This cover lies loose on a 96-well culture plate: air gets in, dust doesn't, and condensate stays over its own well. Plan sizes are centred; heights are from the plate's base.

The plate's upper wall is 123.7 x 81.7 mm at 6.1, drafted 1°, with its A1 corner cut 6.4. From 13.75 it bevels in to 122.7 x 80.7 at the top, 14.35, where the rim is 0.7 wide. Well rims, 8.3 across at 9.00 pitch, 8 x 12, also end at 14.35. Grippers need the flange below 6.1 free.

Another plate stacks on top. Its flange is 125.36 x 83.08 inside, and ten lugs, 1.0 above its bottom edge, reach in to 119.8 x 77.5. The stack weighs 7.8 N.

The lid must seat one way only, from 1 mm off centre, and catch the next plate from 0.8 mm. It lifts with under 0.3 N. Clear, gamma sterilised, -20 to 60 °C; 5 million a year.

Under 0.3 N of lift rules out a latch, so weight alone, 0.18 N, holds this lid. It is one injection moulding in clear medical polystyrene, with a 1.2 mm panel and skirt.

The skirt is 124.6 x 82.6 mm inside, which leaves 0.48 mm a side for air. Eight slim ribs centre it to 0.31 mm without closing that path. A bevelled mouth catches the plate from 1.28 mm off centre, and a cut corner allows one orientation.

Stand-offs 0.8 mm high rest on the rim and hold it open. Rings 0.5 mm high pin condensate over each well and clear the well rims by 0.3 mm. The skirt ends 1.25 mm above the flange.

On top, a 1 mm ridge, 124.3 x 82.3 mm at its root, enters the next plate's flange. Its 30° flank catches from 0.97 mm. The flange stands on the shoulder outside and the lugs on the 0.5 mm crest.

The gate is sunk in a dimple in the middle of the top.

The part in CadQuery (millimetres):

```python
"""Lid, right way up: z = 0 is the edge of the skirt, 7.35 above the plate's base when seated. A1 is at -X, +Y."""

from math import radians, sqrt, tan
import cadquery as cq

WALL = 1.2
DRAFT = 1  # inside of the skirt, as on the plate's upper wall
FINE_DRAFT = 0.5  # outside of the lid
DETAIL_DRAFT = 10  # the lid's rings, stand-offs and ridge
INSIDE_R, EDGE_R = 0.6, 0.3
LEAD_ANGLE = 30  # from upright: every lead-in is steep enough to slide under a piece's own weight
LEAD_H = 0.6  # on the plate's rim and again in the lid's mouth
LEAD_W = LEAD_H * tan(radians(LEAD_ANGLE))
DIMPLE_ANGLE = 118  # each gate ends in a conical dimple, with a dome behind it to keep the wall even
BASE_R = 3.18
COLUMNS, ROWS, PITCH = 12, 8, 9
NEST = 1  # height of the lugs above the bench and of the lid's ridge, so lugs and flange bear together
LID_L, LID_W, LID_R, LID_KEY = 127, 85, 1.6, 7.3
LID_H, LID_EDGE_R = 9, 0.2
CEILING_Z = LID_H - WALL
RIDGE_INSET = 1.35  # its root goes into the smallest ANSI/SLAS 1 flange, and into another lid
RIDGE_W = 0.5  # flat crest, on which the next plate's lugs stand
RING_D, RING_W, RING_H = 9.7, 0.7, 0.5
STANDOFF_H = 0.8  # keeps the rings 0.3 above the wells and the rim open to gas
STANDOFF_Z = CEILING_Z - STANDOFF_H
STANDOFF_W, STANDOFF_L, STANDOFF_R = 0.9, 4, 3
KEY_STANDOFF = 10.8  # from the uncut corner to the two straight stand-offs
GUIDE_R, GUIDE_TIP_R, GUIDE_SINK = 0.5, 0.1, 0.15  # centring ribs, which rise out of the skirt without a step
LID_DIMPLE_D = 2  # gate dot


def lean(height, angle=DRAFT):
    """How far a drafted wall moves in over that height."""
    return height * tan(radians(angle))


def extrude_up(sketch, bottom, top, taper):
    """Extrudes a sketch between two heights, narrowing upward."""
    return cq.Workplane(origin=(0, 0, bottom)).placeSketch(sketch).extrude(top - bottom, taper=taper)


def extrude_down(sketch, top, bottom, taper):
    """Extrudes a sketch between two heights, narrowing downward."""
    return extrude_up(sketch, 0, top - bottom, taper).mirror("XY", (0, 0, top / 2))


def hanging_cone(bottom_r, top_r, height, top):
    """A cone whose upper face lies at that height."""
    return cq.Solid.makeCone(bottom_r, top_r, height, cq.Vector(0, 0, top - height))


def dimple_depth(d):
    """Depth of a gate's dimple, and height of its dome."""
    return d / 2 / tan(radians(DIMPLE_ANGLE / 2))


def keyed(length, width, key, radius, inset=0):
    """A rectangle with its A1 corner cut off, drawn inset all round."""
    x, y = length / 2 - inset, width / 2 - inset
    cut = key - inset * (2 - sqrt(2))
    points = [(-x, -y), (x, -y), (x, y), (cut - x, y), (-x, y - cut), (-x, -y)]
    return cq.Sketch().polygon(points).vertices().fillet(radius)


def rounded_square(side, radius):
    """A square with rounded corners."""
    return cq.Sketch().rect(side, side).vertices().fillet(radius)


inside_x, inside_y = LID_L / 2 - WALL, LID_W / 2 - WALL
key_x, key_y = KEY_STANDOFF - LID_L / 2, LID_W / 2 - KEY_STANDOFF
square_corners = ((1, 1), (1, -1), (-1, -1))
span = 2 * STANDOFF_L

# Panel, and skirt with a lead-in at its mouth
lid = extrude_up(keyed(LID_L, LID_W, LID_KEY, LID_R), 0, LID_H, FINE_DRAFT)
lid = lid.faces(">Z").edges().fillet(LID_EDGE_R)
mouth = extrude_up(keyed(LID_L, LID_W, LID_KEY, INSIDE_R + LEAD_W, WALL - LEAD_W), 0, LEAD_H, LEAD_ANGLE)
cavity = extrude_up(keyed(LID_L, LID_W, LID_KEY, INSIDE_R, WALL), LEAD_H, CEILING_Z, DRAFT)
cavity = cavity.faces(">Z").edges().fillet(EDGE_R)
lid = lid.cut(mouth).cut(cavity)

# Stacking ridge: its whole outer flank is the lead-in
crest = lean(NEST, LEAD_ANGLE) + RIDGE_W
ridge = extrude_up(keyed(LID_L, LID_W, LID_KEY, BASE_R - WALL, RIDGE_INSET), LID_H, LID_H + NEST, LEAD_ANGLE)
ridge = ridge.cut(
    extrude_down(
        keyed(LID_L, LID_W, LID_KEY, BASE_R - WALL - crest, RIDGE_INSET + crest),
        LID_H + NEST,
        LID_H,
        DETAIL_DRAFT,
    )
)
lid = lid.union(ridge)

# Condensation rings
outer, inner, flank = RING_D / 2, RING_D / 2 - RING_W, lean(RING_H, DETAIL_DRAFT)
disc = hanging_cone(outer - flank, outer, RING_H, CEILING_Z)
bore = hanging_cone(inner + flank, inner, RING_H, CEILING_Z)
wells = cq.Workplane().rarray(PITCH, PITCH, COLUMNS, ROWS)
rings = wells.eachpoint(lambda loc: disc.moved(loc)).combine()
rings = rings.cut(wells.eachpoint(lambda loc: bore.moved(loc)))
lid = lid.union(rings)

# Stand-offs, which rest on the plate's rim: a bow across each square corner, two straight ribs at the cut one
standoff_flank = lean(STANDOFF_H, DETAIL_DRAFT)
bow = extrude_down(rounded_square(span + STANDOFF_W, STANDOFF_R), CEILING_Z, STANDOFF_Z, DETAIL_DRAFT).cut(
    extrude_up(
        rounded_square(span - STANDOFF_W + 2 * standoff_flank, STANDOFF_R - STANDOFF_W + standoff_flank),
        STANDOFF_Z,
        CEILING_Z,
        DETAIL_DRAFT,
    )
)
rib = extrude_down(cq.Sketch().slot(span - STANDOFF_W, STANDOFF_W), CEILING_Z, STANDOFF_Z, DETAIL_DRAFT)
standoffs = rib.translate((-inside_x, key_y, 0)).union(
    rib.rotate((0, 0, 0), (0, 0, 1), 90).translate((key_x, inside_y, 0))
)
for i, j in square_corners:
    standoffs = standoffs.union(bow.translate((i * inside_x, j * inside_y, 0)))
# Their ends stop halfway through the skirt
standoffs = standoffs.intersect(
    cq.Workplane().box(LID_L - WALL, LID_W - WALL, LID_H, centered=(True, True, False))
)
lid = lid.union(standoffs)

# Centring ribs, down the skirt from the ends of the stand-offs
x, y = inside_x + GUIDE_SINK, inside_y + GUIDE_SINK
on_long = [(i * (inside_x - STANDOFF_L), j * y) for i, j in square_corners] + [(key_x, y)]
on_short = [(i * x, j * (inside_y - STANDOFF_L)) for i, j in square_corners] + [(-x, key_y)]
guide = hanging_cone(GUIDE_TIP_R, GUIDE_R, CEILING_Z - LEAD_H, CEILING_Z)
lid = lid.union(cq.Workplane().pushPoints(on_long + on_short).eachpoint(lambda loc: guide.moved(loc)))

# Gate dimple and dome
dimple = hanging_cone(0, LID_DIMPLE_D / 2, dimple_depth(LID_DIMPLE_D), LID_H)
dome = hanging_cone(0, LID_DIMPLE_D / 2, dimple_depth(LID_DIMPLE_D), CEILING_Z)
lid = lid.cut(cq.Workplane(obj=dimple)).union(cq.Workplane(obj=dome))

result = lid
```
